- Holds exchangeable sensor payloads under a drone and connects them.
- Datum: centre of the face against the hull's deck; x across, y rearward, z up, in mm.
- Deck: four 3.4 holes on 52 x 50 for M3 screws from above; a lead comes through a grommet at (0, -20.5), flange 12 across.
- Payload plate: a 60° dovetail, 45.7 wide at its narrow lower edge, 7.85 high and 52 long. It slides in from the rear and must stop with its front end at y = -22.
- The plate has a 4 mm locking hole in each flank, 4 above the dovetail's lower edge; at the stop the one on the +x side lies at y = 16. It is locked by hand.
- An M8 panel socket, 10 across its flange and 8 deep, faces rearward.
- Load: 24 N hanging; about 330 N in a hard landing.
- Room: 35 below the deck.
- Rain. 150 a year.

The dock is a wiring box above and a slide below, in one block. I mill it from 6061, from above and then from below, and anodise it; a dovetail that carries 330 N and wears at each change should be metal.

The block is 62 x 60 x 27 mm. The upper room is 16 mm deep with 3 mm side walls, and each corner keeps metal for an M3 thread 7 mm deep. The socket sits 11 mm below the deck, where its body clears the room's floor by 1 mm.

Below a 3 mm floor runs the dovetail: 46 mm at its mouth, 8 mm deep, at 60°. That gives the plate 0.15 mm a side. Its root is 55.2 mm wide, which leaves 3.4 mm of wall.

An M3 screw through the floor at y = -23.5 stops the plate; its 1.5 mm radius puts the contact at -22. An M3 thread in one side, at y = 16 and 23 mm below the deck, takes the thumb screw.

The model, in CadQuery:

```python
"""Payload dock. z = 0 lies against the bottom deck."""

import math
import cadquery as cq

PITCH = {2: 0.4, 3: 0.5, 4: 0.7, 8: 1, 14: 1.5}
BOX_CORNER = 3
CHIN_WALL = 3
ROOM_BOSS = 4.5
ROOM_CORNER = 4.2
SOCKET_THREAD = 8
DOCK_W = 62
DOCK_L = 60
DOCK_H = 27
DOCK_SCREWS, DOCK_THREAD, DOCK_ROOM, DOCK_SOCKET_Z, DOCK_STOP_Y, DOCK_LOCK_Y = (52, 50), 7, 16, -11, -23.5, 16
DOVE_MOUTH = 46
DOVE_H = 8
DOVE_ANGLE = 60


def tan(degrees):
    return math.tan(math.radians(degrees))


def block(width, length, height, corner):
    """A block with rounded upright edges that hangs down from z = 0."""
    return cq.Workplane("XY").rect(width, length).extrude(-height).edges("|Z").fillet(corner)


def dovetail():
    """The section of the payload slide, with its mouth on y = 0."""
    mouth, root = DOVE_MOUTH / 2, DOVE_MOUTH / 2 + DOVE_H / tan(DOVE_ANGLE)
    return [(-mouth, 0), (mouth, 0), (root, DOVE_H), (-root, DOVE_H)]


def dock_room():
    """A milled room that leaves a boss round each screw at its front and rear wall."""
    screws_x, screws_y = DOCK_SCREWS
    waist = block(DOCK_W - 2 * CHIN_WALL, screws_y - 2 * ROOM_BOSS, DOCK_ROOM, ROOM_CORNER)
    bays = block(screws_x - 2 * ROOM_BOSS, DOCK_L - 2 * CHIN_WALL, DOCK_ROOM, ROOM_CORNER)
    return waist.union(bays)


slide = (
    cq.Workplane("XZ", origin=(0, 0, -DOCK_H))
    .polyline(dovetail())
    .close()
    .extrude(DOCK_L / 2, both=True)
)
lock = (
    cq.Workplane("YZ", origin=(DOCK_W / 2, DOCK_LOCK_Y, DOVE_H / 2 - DOCK_H))
    .circle(3 / 2)
    .extrude(-8)
)  # M3, for the thumb screw
socket = (
    cq.Workplane("XZ", origin=(0, DOCK_L / 2, DOCK_SOCKET_Z))
    .circle(SOCKET_THREAD / 2)
    .extrude(CHIN_WALL)
)
stop = (
    cq.Workplane("XY", origin=(0, DOCK_STOP_Y, -DOCK_ROOM))
    .circle(3 / 2)
    .extrude(DOCK_ROOM - DOCK_H)
)  # M3, for the screw that stops the payload plate

# Blind tapped holes, drilled three pitches deeper
threads = cq.Workplane("XY").rarray(*DOCK_SCREWS, 2, 2).circle(3 / 2).extrude(-DOCK_THREAD)
pilots = (
    cq.Workplane("XY")
    .rarray(*DOCK_SCREWS, 2, 2)
    .circle((3 - PITCH[3]) / 2)
    .extrude(-(DOCK_THREAD + 3 * PITCH[3]))
)

result = (
    block(DOCK_W, DOCK_L, DOCK_H, BOX_CORNER)
    .cut(dock_room())
    .cut(slide)
    .cut(threads)
    .cut(pilots)
    .cut(lock)
    .cut(socket)
    .cut(stop)
)
```
